We need the corner uprights of a dispensing cell's frame, 48 a year. Heights are from the floor. A levelling foot with an M12 stud stands under each; its lock nut meets the post at 40 mm and the stud reaches up to 78 mm. Rails 45 mm square meet the post with their centres at 760 and 1722.5 mm, and at the rear also at 350 mm. They hang on corner brackets with one M8 screw per leg, on the post's centreline. The post ends level with the top rail, at 1745 mm, and a push-in cap with a 10.2 mm pin closes it. Button boxes, a light curtain and cable clips must go on at any height, and move later. The cell weighs 195 kg; on an uneven floor two posts may carry it all, about 1 kN each. Indoor use.

Things must attach at any height and move later, so I want a continuous slot on every side, not drilled holes. That points to 45 x 45 slotted profile in 6063-T6, the same width as the rails. It is sawn to 1745 - 40 = 1705 mm.

Strength hardly matters: about 820 mm² of section under 1 kN is 1.2 MPa. The section is chosen for its slots and for its width.

The profile's 10.2 mm core is the tapping size for M12, so the foot needs no end plate. The stud enters 38 mm, and I tap 42 mm. At the top the core stays plain and takes the cap's pin. The sawn ends get a 0.3 mm edge break, because hands meet them. There are no cross holes: brackets, boxes and clips all hold in the slots.

CAD program (CadQuery, mm):

```python
"""Post. It stands along z, with its lower end on z = 0, which is 40 mm above the floor."""

import cadquery as cq

EDGE_BREAK = 0.3

BAR = 45  # slotted profile 45 x 45, slot 10
HALF = BAR / 2
SLOT, LIP = 10, 4.5
CHAMBER, CHAMBER_DEEP = 20.2, 10
SLOT_FLOOR, SLOT_DEEP = 13.2, 13.5
CORE = 10.2  # tapping size for M12
VOID, SKIN, BAR_R = 8, 2.2, 3
THREAD, FOOT_THREAD = 12, 42
POST_FOOT, TOP = 40, 1745

POST_L = TOP - POST_FOOT


def symmetric(*right):
    return [*right, *((-x, y) for x, y in reversed(right))]


def slot_outline():
    return symmetric((SLOT / 2, 1), (SLOT / 2, -LIP), (CHAMBER / 2, -LIP), (CHAMBER / 2, -CHAMBER_DEEP), (SLOT_FLOOR / 2, -SLOT_DEEP))


def make_bar(length):
    bar = (
        cq.Workplane("XY")
        .box(BAR, BAR, length, centered=(True, True, False))
        .edges("|Z")
        .fillet(BAR_R)
    )
    slot = cq.Workplane("XY", origin=(0, HALF, 0)).polyline(slot_outline()).close().extrude(length)
    for a in range(0, 360, 90):
        bar = bar.cut(slot.rotate((0, 0, 0), (0, 0, 1), a))
    bar = bar.faces("|Z").edges().chamfer(EDGE_BREAK)

    spacing = BAR - 2 * SKIN - VOID
    voids = cq.Workplane("XY").rarray(spacing, spacing, 2, 2).rect(VOID, VOID).extrude(length)
    core = cq.Workplane("XY").circle(CORE / 2).extrude(length)
    thread = cq.Workplane("XY").circle(THREAD / 2).extrude(FOOT_THREAD)
    return bar.cut(voids).cut(core).cut(thread)


result = make_bar(POST_L)
```
